- Closes a window in a robot's connector plate and carries the encoder backup board on its inner side, so that the battery comes out with the lid.
- Datum: the window's centre. The window is 87 wide and 67 high.
- The plate, 6 mm steel sheet, has four M4 threads at ±40, ±40.
- A foam gasket lies between lid and plate.
- The board is 84 × 64 and stands on four pillars at ±38, ±28. Each pillar has an M3 stud 6 mm long.
- A connector housing begins 48.5 mm to one side of the centre.
- The collar of an air union begins 48 mm below the centre.
- Dusty, dry hall; 300 a year.

A flat plate does this job, so it is cut by laser from the same 6 mm mild steel sheet as the connector plate. That thickness also gives the pillars' 6 mm studs a full thread, with no nuts behind the lid.

The width is 96 mm. That covers the window by 4.5 mm on each side for the gasket, and leaves 0.5 mm to the connector housing. There is more room in height, so the lid is 92 mm high and the M4 screws sit above and below the window, in Ø4.5 holes. The four M3 holes are drilled and tapped in a jig after cutting. The corners have a 5 mm radius.

The part in FreeCAD (millimetres):

```python
"""Battery lid."""

import FreeCAD as App
import Part
from FreeCAD import Vector

LEAD_IN = 0.5
CLEAR = {3: 3.4, 4: 4.5, 5: 5.5, 6: 6.6, 8: 9, 10: 11, 12: 13.5, 16: 17.5}


def grid(dx, dy, centre=(0, 0)):
    return [(centre[0] + i * dx / 2, centre[1] + j * dy / 2) for i, j in ((-1, -1), (1, -1), (1, 1), (-1, 1))]


def machine(part, *groups):
    """Cuts the holes into the part."""
    cutters = [
        Part.makeCylinder(d / 2, PANEL[2] + 2 * LEAD_IN, Vector(x, y, -LEAD_IN))
        for d, spots in groups
        for x, y in spots
    ]
    return part.cut(cutters)


BOX_WIDE = 264
BOX_TOP = 146
PANEL = (BOX_WIDE - 6, BOX_TOP - 2, 6)
BOARD_SPOTS = grid(76, 56)
LID = (96, 92)
LID_SPOTS = grid(80, 80)
LID_TAPS = (3, BOARD_SPOTS)  # board standoffs
LID_HOLES = (CLEAR[4], LID_SPOTS)  # screws


def battery_lid_blank():
    blank = Part.makeBox(*LID, PANEL[2], Vector(-LID[0] / 2, -LID[1] / 2, 0))
    corners = [e for e in blank.Edges if e.BoundBox.ZLength > PANEL[2] / 2]
    return blank.makeFillet(5, corners)


lid = machine(battery_lid_blank(), LID_TAPS, LID_HOLES)

result = lid
Part.show(result)
```
